- Half of an insulating arc chamber; two close round a pair of copper bridges that connect two fixed blades. It breaks 60 A at 600 V. Six per unit, 12,000 a year.
- Datum: mouth, joint plane, and centreline between blades.
- Blades: 10 x 2.5 mm, 23 apart, tips 32 inside the mouth when closed. The carrier can overrun by 2. Their arcs must stay apart.
- Motion: 18° about an axis 77 to one side of the centreline and 13 inside the mouth.
- Bridges: 33 x 13.5 x 1.5 mm, spring axis 28 from the mouth and 4.5 short of the bridge's far edge. Each spring is 6 mm across, pushes 20 N and needs its seat 12 from the joint.
- Carrier: earthed steel bar 51.5 from the mouth, with M4 screws 12.5 each side of the joint. Surface distance from bridge to bar: 25.4 minimum.
- Room: a fixed wall, 4.5 thick and on the centreline, leaves the closed chamber 18 mm of width up to 19 from the mouth, 34 beyond.

Arcs burn inside this part, so it is compression-moulded BMC, a thermoset that doesn't melt. The half is symmetrical about its centreline, so one tool makes both sides of every chamber.

Each blade has its own slot, with a 6 mm web between the two and a vent at the outer end, so the arcs stay apart. Two halves make a slot 3.7 mm wide for the 2.5 mm blade. Along the blade's width it is 16 mm, because the tips drift up to 2.7 mm sideways on the arc of the swing. It ends 2.5 mm beyond the tips, enough for the 2 mm overrun.

The body is 7.5 mm thick to pass the wall. From 22 mm up, a 16 mm deep column houses the spring and an M4 nut. Above 37.5 mm the columns stand 14 mm apart, which lengthens the surface path from bridge to bar to 5 + 7 + 14 = 26 mm.

Nut and screw slots open sideways, along the tool's pull, so no slides are needed. Two ears take 3 mm rivets.

The part in OpenSCAD (millimetres):

```openscad
// Chamber half. The joint face is z = 0 and the mouth y = 0. Two alike halves close round a pair of bridges.
// Each blade's tip stays in its own arc slot, which vents at the chamber's end, away from the other.

$fn = 96;
eps = 0.01;

DRAFT = 1;
BAR_T = 2.5;
BLADE_W = 10;
BLADE_PITCH = 23;
BLADE_TIP = 89;
MOUTH_Y = 57;
CHAMBER_H = 51.5;
CHAMBER_T = 7.5;
CHAMBER_ROOF = 37;
CHAMBER_RIVET = [23, 6];
COLUMN_W = 14;
COLUMN_T = 16;
COLUMN_GAP = 7;
COLUMN_SCREW = 12.5;
NUT_SEAT = 47.5;
BRIDGE_H = 28;
SPRING_FLOOR = 12;
BRIDGE_SPRING = [0.8, 6, 5, 13.2];
NUT = [7, 3.2];  // M4

slope = tan(DRAFT / 2);
depth = BAR_T / 2 + 0.6;
top = BLADE_TIP - MOUTH_Y + 2.5;

// The points of a right half, followed by their mirror images.
function both_sides(half) =
    concat(half, [for (i = [len(half) - 1:-1:0]) [-half[i].x, half[i].y]]);

// A rectangle centred on x = 0 and the given y.
function rectangle(y, size) =
    both_sides([[size.x / 2, y - size.y / 2], [size.x / 2, y + size.y / 2]]);

// The outward normal of an edge of a counterclockwise outline.
function normal(a, b) = let (e = (b - a) / norm(b - a)) [e.y, -e.x];

// An outline with each edge moved inwards by d.
function inset(points, d) =
    let (n = len(points))
    [for (i = [0:n - 1])
        let (a = normal(points[(i + n - 1) % n], points[i]),
             b = normal(points[i], points[(i + 1) % n]))
        points[i] - d * (a + b) / (1 + a * b)];

// A counterclockwise outline, true to size at z = 0, extruded up and narrowing by the draft.
module drafted(points, height, start = 0) {
    n = len(points);
    polyhedron(
        points = [for (z = [start, height]) for (p = inset(points, z * slope)) [p.x, p.y, z]],
        faces = concat(
            [[for (i = [0:n - 1]) i]],
            [[for (i = [n - 1:-1:0]) n + i]],
            [for (i = [0:n - 1]) [i, n + i, n + (i + 1) % n]],
            [for (i = [0:n - 1]) [i, n + (i + 1) % n, (i + 1) % n]]
        )
    );
}

// A cutter for a drafted round hole, up from z = 0.
module drafted_hole(r, height) {
    translate([0, 0, -eps])
        cylinder(h = height + eps, r1 = r + eps * slope, r2 = r - height * slope);
}

// A cutter sunk down from z, narrowing by the draft.
module sunk(points, z, depth) {
    translate([0, 0, z])
        mirror([0, 0, 1])
            drafted(points, depth, -eps);
}

// The outside of a chamber half: ears for the rivets, and a column that holds the spring and takes the crossbar's nut.
module chamber_shell() {
    difference() {
        union() {
            drafted(both_sides([[22, 0], [27, 2.5], [27, 9.5], [22, 11], [22, 28], [19.5, CHAMBER_ROOF]]), CHAMBER_T);
            drafted(both_sides([[COLUMN_W / 2, BRIDGE_H - 6],
                                [COLUMN_W / 2, CHAMBER_H + COLUMN_SCREW * slope]]), COLUMN_T);
        }
        // nut
        sunk(rectangle(NUT_SEAT - 1.78, [8.4, 3.6]), COLUMN_T, COLUMN_T - COLUMN_SCREW + NUT[0] / 2 + 0.15);
        // screw
        sunk(rectangle(NUT_SEAT, [4.5, 10]), COLUMN_T, COLUMN_T - COLUMN_SCREW + 4.5 / 2);
    }
}

// The arc slot of the right-hand blade, with a lead-in at the mouth.
module arc_slot() {
    drafted([[3, -1], [19, -1], [19, 12], [24, 12], [24, 18], [19, 18], [19, 26], [17.5, top], [3, top]],
            depth, -eps);
    translate([2.5, 0, 0])
        rotate([90, 0, 90])
            linear_extrude(17)
                polygon([[-eps, -eps], [2, -eps], [2, depth], [0, depth + 1.5], [-eps, depth + 1.5]]);
}

difference() {
    chamber_shell();

    arc_slot();
    mirror([1, 0, 0]) arc_slot();

    // bridge
    drafted(rectangle(BRIDGE_H - 2.3, [BLADE_PITCH + BLADE_W + 0.8, 14.2]), 4.8, -eps);
    // the seam ends here, 26 of creepage from bridge to crossbar
    drafted(rectangle(CHAMBER_ROOF + 10.5, [COLUMN_W + 2, 20]), COLUMN_GAP, -eps);

    translate([0, BRIDGE_H, 0])
        drafted_hole(BRIDGE_SPRING[1] / 2 + 0.4, SPRING_FLOOR);
    for (p = both_sides([CHAMBER_RIVET]))
        translate([p.x, p.y, 0])
            drafted_hole(3.3 / 2, SPRING_FLOOR);
}
```
